One end of a patrol robot's plastic front cover must be held to a metal deck, with nothing showing outside. Measure inward from the cover's inner face, and up from the deck's top. The deck has a tongue 40 mm wide that stops 18 mm short of the cover, with an M5 thread 32 mm in. A 15 mm washer goes under the screw's head. The cover reaches from 97 mm below the deck's top to 72 mm above it. Its face is gently curved and leans inward by about 5° as it rises; it can take adhesive but no holes. The space is free to 30 mm above the deck. A trolley or a hand can pull the cover outward with 100 N. Rain may reach it. The need is 12 a year.

The cover may not be drilled, so the cleat is bonded to it and screwed to the deck. The bonded face must follow a curve that is also out of square. Sintered PA12 gives that shape directly, where a bent metal angle would need packing with adhesive.

It is an angle, 40 mm wide like the tongue. The upright is 28 mm high and shaped to the cover less a 0.15 mm glue line, which leaves it 10 mm thick at the middle of its foot and 6 mm at its top corners. That bonds about 40 × 28 = 1,120 mm², so 100 N pulls at only 0.09 MPa if it pulls squarely. At the cover's lower edge it pulls 111 mm below the bond's middle, and 100 × 111 = 11,100 Nmm on 5,227 mm³ brings the bond's edge to 2.2 MPa. That calls for a tough structural adhesive on roughened faces.

The foot is 10 mm thick, bridges the 18 mm to the tongue and runs 12 mm past the screw, so the washer lies fully on it. Pulled at the upright's mid-height, 9 mm above the middle of the foot, the foot sees 100 × 9 = 900 Nmm on 575 mm³ at the 5.5 mm hole, or 1.6 MPa. But a hand under the cover's lower edge pulls 102 mm below the middle of the foot. If this cleat takes that alone, the foot sees 10,200 Nmm, or 18 MPa. A 6 mm foot would have only 207 mm³ there and see 48 MPa, which is about all that sintered PA12 can bear. The screw is an M5 × 20, 4 mm longer than a 6 mm foot would take. A 6 mm radius eases the inside corner.

CAD program (CadQuery, mm):

```python
"""Left nose cleat. Holds one end of the front cover (the nose) to a tongue of the metal deck (the power deck).

Drawn in the robot's frame: x forward, y to the left, z up from the floor. The cover's inner face at the deck's top, from which the brief measures, is at the origin of the plane wing.
"""

import math
import cadquery as cq

WALL = 4  # formed panels
BOND = 0.15  # glue line
FAR = 500  # length of a through cut
SLOT_Z1 = 216
SKIRT_Y = 247
TAIL_X = -326


def level(z, *points):
    """A row of a net that lies at one height."""
    return [cq.Vector(x, y, z) for x, y in points]


# The left half of the skin as a net of corner points: columns run from front to rear and rows upward.
# Each column and row has a blend length: a short one gives a crease, a long one a flowing curve.
BLENDS = (0, 90, 90, 30, 25, 25, 20, 8, 20, 45, 0)
BASE = [
    (0, level(25, (308, 0), (308, 45), (298, 108), (284, 146), (240, 200), (200, 217), (120, 221), (-216, 221), (-296, 168), (-316, 85), (-316, 0))),
    (18, level(108, (318, 0), (318, 45), (308, 108), (293, 148), (252, 212), (212, 238), (120, SKIRT_Y), (-244, SKIRT_Y), (-304, 186), (TAIL_X, 90), (TAIL_X, 0))),
    (20, level(SLOT_Z1, (316, 0), (316, 45), (305, 108), (290, 146), (252, 212), (212, 240), (120, SKIRT_Y), (-240, SKIRT_Y), (-302, 190), (TAIL_X, 90), (TAIL_X, 0))),
    (6, level(344, (315, 0), (315, 45), (302, 106), (287, 140), (239, 209), (195, 239), (120, SKIRT_Y), (-216, SKIRT_Y), (-297, 192), (TAIL_X, 90), (TAIL_X, 0))),
    (0, level(405, (311, 0), (311, 45), (298, 105), (283, 137), (233, 207), (188, 235), (120, 232), (-197, 232), (-287, 186), (-314, 90), (-314, 0))),
]
T30 = 3.04
T48 = 4.76
T79 = 7.94
T95 = 9.53
CLEAR = {3: 3.4, 3.5: 4.2, 4: 4.5, 5: 5.5, 6: 6.6, 8: 9, 10: 11}
CASTER_H = 103
TUBE_H = 40
TUBE_Z = CASTER_H + T95
FLOOR_Z0 = TUBE_Z + TUBE_H
FLOOR_Z = FLOOR_Z0 + T30
LEG_L = 145
RAIL_Z0 = FLOOR_Z + LEG_L
POWER_Z0 = RAIL_Z0 + T79
POWER_Z = POWER_Z0 + T48
BRACKET_W = 40
BRACKET_HOLE = 32
WING_X = 228
WING_Y = 214
WING_YAW = 50
CLEAT_T = 10  # of the foot, which a pull at the cover's lower edge bends


def blended(lines, blends, used):
    """Rounds the corners of parallel polylines alike: their Bezier points, and the index span of each straight or blend in use."""
    steps, spans = [(0, 0)], []
    for k in range(len(blends) - 1):
        length = sum((line[k + 1] - line[k]).Length for line in lines) / len(lines)
        room = max(length, blends[k] + blends[k + 1])
        if k:
            steps += [(k, 0), (k, blends[k] / room)]
            if used[0] <= k <= used[1]:
                spans.append((len(steps) - 3, len(steps)))
        if blends[k] + blends[k + 1] < length:
            steps.append((k, 1 - blends[k + 1] / room))
            if used[0] <= k + 0.5 <= used[1]:
                spans.append((len(steps) - 2, len(steps)))
    return [[line[k] + (line[k + 1] - line[k]) * t for k, t in steps] for line in lines], spans


def panel(depth, columns_used, rows_used):
    """The part of the skin's surface around the cleat, moved inward by depth."""
    rows, across = blended([row for _, row in BASE], BLENDS, columns_used)
    columns, upward = blended(list(zip(*rows)), [blend for blend, _ in BASE], rows_used)
    grid = list(zip(*columns))

    def moved(i, j):
        point, normals = grid[i][j], []
        for a, b in ((1, 1), (1, -1), (-1, 1), (-1, -1)):
            up, along = grid[i + a][j] - point, grid[i][j + b] - point
            normals.append(along.cross(up).normalized() * (a * b))
        mean = sum(normals, cq.Vector()).normalized()
        return point - mean * (depth * len(normals) / sum(n.dot(mean) for n in normals))

    faces = []
    for a, b in upward:
        for c, d in across:
            patch = [[moved(i, j) for j in range(c, d)] for i in range(a, b)]
            lower, upper = patch[0], patch[-1]
            if len(patch) == 3:
                # the cleat ends low in this blend, where its rise is all but straight
                t = 0.4
                upper = [p * (1 - t) ** 2 + q * (2 * t * (1 - t)) + r * t ** 2 for p, q, r in zip(*patch)]
            faces.append(cq.Face.makeRuledSurface(cq.Edge.makeBezier(lower), cq.Edge.makeBezier(upper)))
    return cq.Shell.makeShell(faces)


yaw = math.radians(WING_YAW)
outward = (math.cos(yaw), math.sin(yaw), 0)
wing = cq.Plane(origin=(WING_X, WING_Y, POWER_Z), xDir=outward, normal=(0, 0, 1))
upright = cq.Plane(origin=(WING_X, WING_Y, POWER_Z), xDir=outward, normal=(math.sin(yaw), -math.cos(yaw), 0))

# The side view of the cleat, before it is shaped to its panel
x = -BRACKET_HOLE
cleat = (
    cq.Workplane(upright)
    .moveTo(x - 12, 0)
    .lineTo(x + 60, 0)
    .lineTo(x + 60, 28)
    .lineTo(x + 22, 28)
    .lineTo(x + 22, CLEAT_T + 6)
    .tangentArcPoint((x + 16, CLEAT_T), relative=False)
    .lineTo(x - 12, CLEAT_T)
    .close()
    .extrude(BRACKET_W / 2, both=True)
)

# Shaped to the panel: the piece inside the cover stays
cleat = cleat.split(panel(WALL + BOND, (4, 5), (2.5, 3))).solids("<X")

hole = cq.Workplane(wing).center(-BRACKET_HOLE, 0).circle(CLEAR[5] / 2).extrude(FAR, both=True)

result = cleat.cut(hole)
```
